A small valve in a clamp's lower cylinder cap shuts when the air supply fails, so that no air gets in under the piston. You are to design its moving part. Heights run up from the cap's underside.

The valve's bore is 11 mm in diameter and ends in a flat roof at 12.2 mm. Supply air enters through a 6.5 mm hole in that roof. The passage to the cylinder leaves the bore's side between 9.6 mm and the roof. Below, a plug's face at 3.5 mm stops the poppet; the space there is open to the outside air and must stay sealed from the supply.

A spring of 4.7 mm outer diameter stands at 1.7 mm. It is 6.5 mm long with the valve shut and then pushes with 6 N. The valve must lift 1.2 mm and open at about 2.5 bar. Dry air up to 6 bar, 3 million cycles, 4,000 pieces a year.

Supply air first acts only on the 6.5 mm hole, 33 mm². At 2.5 bar that is 8.3 N, which beats the spring's 6 N and about 2 N of seal drag. Once open, the air acts on the whole 11 mm bore and holds the valve firmly open.

The poppet is turned from C360 brass, which slides well in an aluminium bore and does not rust. Its body is 10.92 mm in diameter, with a groove for an O-ring of 1 mm cord that seals off the vented space. Above it a 9.7 mm nose leaves a ring-shaped gap for air on its way to the side passage.

The top has a recess, 8.5 mm wide and 0.5 mm deep, for a bonded rubber disc 1 mm thick. With 7.1 mm of brass, the disc is squeezed 0.1 mm on the roof when shut. A 5 mm pocket, 3.5 mm deep, holds the spring upright.

The part in CadQuery (millimetres):

```python
"""Valve poppet. The stop valve opens at 2.5 bar in the port. With the air gone it lets none in, so the open arm hangs on the vacuum under the piston.

Origin under the poppet, 4.7 mm above the cap's underside with the valve shut; z runs up, toward the roof.
"""

import cadquery as cq

VALVE_BORE = 11
POPPET_L, POPPET_BODY, POPPET_NOSE, POPPET_GROOVE, SEAT_DISC, SEAT_DISC_ROOM = 7.1, 4.8, 9.7, (9.25, 2.9, 1.4), (8.4, 1), 8.5
SPRING_ROOM = 5
SPRING_DEPTHS = (1.8, 3.5)


def ring(inner, outer, height):
    return cq.Workplane("XY").circle(outer / 2).circle(inner / 2).extrude(height)


d, z, width = POPPET_GROOVE
poppet = (
    cq.Workplane("XY")
    .circle(VALVE_BORE / 2 - 0.04)
    .extrude(POPPET_BODY)
    .faces(">Z")
    .workplane()
    .circle(POPPET_NOSE / 2)
    .extrude(POPPET_L - POPPET_BODY)
    .cut(ring(d, VALVE_BORE, width).translate((0, 0, z)))
    .faces("<Z")
    .workplane()
    .hole(SPRING_ROOM, SPRING_DEPTHS[1])
    .faces(">Z")
    .workplane()
    .hole(SEAT_DISC_ROOM, SEAT_DISC[1] / 2)
)

result = poppet
```
